- The cabinet of a plasma generator has a welded hood. This piece forms its end wall with both corners, front and rear alike.
- Datum: middle of the end panel, on the wall's outer face, in mm.
- Cabinet: 320 wide, corners cut 20 at 45°.
- End panel: 262 x 144, M3 screws at (±126,±67), (±126,0), (0,±67). Fittings on its back need a clear opening to 119 sideways and 59 up and down.
- Side panels: three M3 screws each, 34 behind the face, at heights 0 and ±67.
- Side strips are welded on 40 behind the face; the roof is welded on 79.4 above the datum.
- The floor lies 81 below. Two M4 screws come up through it at x ±80, 11 behind the face.
- Load: lifting with 250 N, 25.5 off the cabinet's middle: 250 x 225.5 / 400 = 141 N.
- 800 a year; indoors.

One sheet makes the end wall and both corners, so no weld runs down a visible edge. It is 1.5 mm DC01 steel, laser-cut, folded, welded into the hood and powder coated.

Two 45° bends on each side form the cut corner and then a jamb, which ends 40 mm behind the face where the side strips meet it.

The window is 240 x 122 mm. It clears the fittings and leaves the panel a lap of 11 mm all round. Fourteen holes of 4.2 mm take pressed M3 nuts, because 1.5 mm of sheet holds too little thread.

At the foot, a flange 260 mm long and 18 mm deep lies on the floor, with two holes for pressed M4 nuts. The wall is wider than this flange, so a 1.5 mm slot at each end keeps the bend from tearing it.

Strength is enough. The two strips beside the window alone, less their nut holes, have 44 mm², so 141 / 44 = 3 MPa. The foot flange is stressed most, because its two screws pull 10.25 mm behind the middle of the wall's sheet: 141 / 2 x 10.25 = 723 Nmm each. If only 20 mm of the flange's length carries each screw, that makes 723 / (20 x 1.5² / 6) = 96 MPa, and DC01 yields at 140 MPa or more.

The part in FreeCAD (millimetres):

```python
"""End frame."""

import math
import FreeCAD as App
import Part
from FreeCAD import Vector

SHEET = 1.5
BEND_R = 1.5
BEND_OUT = BEND_R + SHEET
RELIEF = SHEET  # slots beside a flange that is narrower than its wall
MITRE = math.tan(math.radians(22.5))  # at a corner of 45 degrees
CLINCH = {3: (4.2, 6.3, 1.5), 4: (5.4, 7.9, 2), 5: (6.4, 8.7, 2)}  # shank, body, height
WIDTH, DEPTH, HEIGHT, CORNER = 320, 400, 208, 20
BEVEL, BEVEL_ANGLE = 22, 25
FOOT_H = 20
RAIL_H = 16
DECK = FOOT_H + RAIL_H
WALL_FOOT = DECK + 1
WALL_TOP = HEIGHT - BEVEL * math.tan(math.radians(BEVEL_ANGLE)) - SHEET * math.cos(math.radians(BEVEL_ANGLE))
HOOD_FLANGE, END_FLANGE_L = 18, 260
HOOD_SCREW_IN = 11
END_SCREW_X = 80
PANEL_Z, PANEL_H, END_PANEL_W, SIDE_PANEL_W, PANEL_R = 117, 144, 262, 342, 4
PANEL_SCREW_IN = 5
PANEL_LAP = 11  # over the frame


def panel_screws(width):
    return [(i * (width / 2 - PANEL_SCREW_IN), j * (PANEL_H / 2 - PANEL_SCREW_IN)) for j in (-1, 0, 1) for i in (-1, 0, 1) if i or j]


def line(a, b):
    return Part.LineSegment(a, b).toShape()


def arc(a, b, c):
    return Part.Arc(a, b, c).toShape()


def edges_at(shape, points, y):
    """The edges whose middles lie at the given x and z."""
    middles = [Vector(x, y, z) for x, z in points]
    return [e for e in shape.Edges if any(e.CenterOfMass.distanceToPoint(m) < 0.01 for m in middles)]


foot, top, heel = WALL_FOOT - PANEL_Z, WALL_TOP - PANEL_Z, DECK + BEND_OUT - PANEL_Z
jamb = (DEPTH - SIDE_PANEL_W) / 2 + PANEL_LAP

# wall with its bent corners
side = WIDTH / 2
inset = SHEET * MITRE
outer = [(-side, -CORNER), (-side + CORNER, 0), (side - CORNER, 0), (side, -CORNER)]
inner = [
    (side - SHEET, -CORNER - inset),
    (side - CORNER - inset, -SHEET),
    (-side + CORNER + inset, -SHEET),
    (-side + SHEET, -CORNER - inset),
]
outline = [(-side, -jamb)] + outer + [(side, -jamb), (side - SHEET, -jamb)] + inner + [(-side + SHEET, -jamb)]
points = [Vector(x, foot, z) for x, z in outline]
frame = Part.Face(Part.makePolygon(points + points[:1])).extrude(Vector(0, top - foot, 0))
frame = frame.makeFillet(BEND_OUT, edges_at(frame, outer, (foot + top) / 2))
frame = frame.makeFillet(BEND_R, edges_at(frame, inner, (foot + top) / 2))

# window
window_w, window_h = END_PANEL_W - 2 * PANEL_LAP, PANEL_H - 2 * PANEL_LAP
window = Part.makeBox(window_w, window_h, SHEET, Vector(-window_w / 2, -window_h / 2, -SHEET))
window = window.makeFillet(PANEL_R, [e for e in window.Edges if e.BoundBox.ZLength > SHEET / 2])

# room for the flange, with a relief slot at each end
near, far = END_FLANGE_L / 2, END_FLANGE_L / 2 + RELIEF
below, slot_y = foot - RELIEF, heel + RELIEF / 2
p = [
    Vector(x, y, -SHEET)
    for x, y in (
        (-far, below),
        (-far, slot_y),
        (-(near + far) / 2, heel + RELIEF),
        (-near, slot_y),
        (-near, heel),
        (near, heel),
        (near, slot_y),
        ((near + far) / 2, heel + RELIEF),
        (far, slot_y),
        (far, below),
    )
]
notch = Part.Face(Part.Wire([
    line(p[0], p[1]),
    arc(p[1], p[2], p[3]),
    line(p[3], p[4]),
    line(p[4], p[5]),
    line(p[5], p[6]),
    arc(p[6], p[7], p[8]),
    line(p[8], p[9]),
    line(p[9], p[0]),
])).extrude(Vector(0, 0, SHEET))
frame = frame.cut(window).cut(notch)

# flange
c = math.sqrt(0.5)
p = [
    Vector(-END_FLANGE_L / 2, y, z)
    for y, z in (
        (heel, 0),
        (heel - BEND_OUT * c, -BEND_OUT + BEND_OUT * c),
        (heel - BEND_OUT, -BEND_OUT),
        (heel - BEND_OUT, -HOOD_FLANGE),
        (heel - BEND_R, -HOOD_FLANGE),
        (heel - BEND_R, -BEND_OUT),
        (heel - BEND_R * c, -BEND_OUT + BEND_R * c),
        (heel, -SHEET),
    )
]
flange = Part.Face(Part.Wire([
    arc(p[0], p[1], p[2]),
    line(p[2], p[3]),
    line(p[3], p[4]),
    line(p[4], p[5]),
    arc(p[5], p[6], p[7]),
    line(p[7], p[0]),
])).extrude(Vector(END_FLANGE_L, 0, 0))
frame = frame.fuse(flange).removeSplitter()

holes = [Part.makeCylinder(CLINCH[3][0] / 2, SHEET, Vector(x, y, -SHEET)) for x, y in panel_screws(END_PANEL_W)]
# nuts of the side panels
holes += [
    Part.makeCylinder(CLINCH[3][0] / 2, 2 * WIDTH, Vector(-WIDTH, up, along - DEPTH / 2), Vector(1, 0, 0))
    for along, up in panel_screws(SIDE_PANEL_W)
    if along > 0
]
holes += [
    Part.makeCylinder(CLINCH[4][0] / 2, BEND_OUT, Vector(x, heel, -HOOD_SCREW_IN), Vector(0, -1, 0))
    for x in (-END_SCREW_X, END_SCREW_X)
]
for hole in holes:
    frame = frame.cut(hole)

result = frame.removeSplitter()
Part.show(result)
```
